- Takes up to 1600 A from the middle phase's horizontal main bars down to the vertical bar that feeds a cabinet's drawers.
- Datum: the main bars' middle plane is y = 0, back is positive; z is measured from the top face of the vertical bar's pad.
- Main bars: two of 80 x 10 with a gap of 10 between them, z 50 to 130. Joint: four M12 on a 40 mm square, centred at z = 90.
- Pad: horizontal, y 140 to 260. Joint: four M12 on a 40 mm square, centred at y = 220.
- Another phase's sleeved main bars cross above, their underside at z = 49. Keep at least 14 mm of air.
- The outer phases' links run parallel, 110 mm to each side. At the 105 kA peak they push sideways with 20 N per mm of length.
- Air-cooled indoors, up to 40 °C.
- Yearly need: 600.

The current has to turn from an upright joint to a flat one, and a single bend in an 80 x 10 bar does that. It is cut from drawn copper, bent on the flat, drilled and tinned. One bar is enough: 1600 / 800 mm² = 2.0 A/mm².

The upright leg is 10 mm thick, so it fills the gap between the two main bars and takes current from both. The bend has an inside radius of 15 and ends 25 mm below the main bars, so the joint is flat over its whole height.

The other leg lies directly on the pad and ends flush with its rear edge. Its top is at z = 10, which leaves 39 mm under the sleeved bars that cross it.

The sideways push in a fault meets the flat leg edge-on. That way an 80 x 10 section is eight times as strong in bending as the flat way.

Both ends have four holes of 13.5.

CAD program (CadQuery, mm):

```python
"""Dropper link L2.

Drawn at the cabinet's y and z, with x = 0 in the link's middle: the brief's y = 0 is y = 315 here, and its z = 0 is z = 1950.
Of the upright leg's faces, the one named back looks toward -y, and the one named front toward +y.
"""

import cadquery as cq

M12_CLEAR = 13.5
BAR_W = 80
BAR_T = 10
BAR_BEND = 15
BAR_EDGE = 1
JOINT = 40  # bar end 80: four holes of 13.5 on a square, 20 and 60 from the end
PHASE_Y, PHASE_Z = (425, 315, 205), 2040  # L1, L2, L3
DROP_Y = (455, 575)
DROP_Z = (304, 1950)
PAD_Y = DROP_Y[1] - JOINT


def drawn_bar(strip, wide):
    """Drawn copper with round edges, astride the plane in which it is bent."""
    bar = strip.extrude(wide / 2, both=True)
    return bar.edges("(<X or >X) exc (>Y or >Z)").fillet(BAR_EDGE)


def joint_holes(plane, origin):
    """Four bolt holes on a square, astride the plane."""
    return (
        cq.Workplane(plane, origin=origin)
        .rarray(JOINT, JOINT, 2, 2)
        .circle(M12_CLEAR / 2)
        .extrude(BAR_T, both=True)
    )


phase = 1

y, low = PHASE_Y[phase], DROP_Z[1] + BAR_T / 2
top, end = PHASE_Z + BAR_W / 2, DROP_Y[1]
back, front = y - BAR_T / 2, y + BAR_T / 2
under, over = low - BAR_T / 2, low + BAR_T / 2

strip = (
    cq.Workplane("YZ")
    .moveTo(back, top)
    .lineTo(back, over + BAR_BEND)
    .tangentArcPoint((front + BAR_BEND, under), relative=False)
    .lineTo(end, under)
    .lineTo(end, over)
    .lineTo(front + BAR_BEND, over)
    .tangentArcPoint((front, over + BAR_BEND), relative=False)
    .lineTo(front, top)
    .close()
)

result = (
    drawn_bar(strip, BAR_W)
    .cut(joint_holes("XZ", (0, y, PHASE_Z)))
    .cut(joint_holes("XY", (0, PAD_Y, low)))
)
```
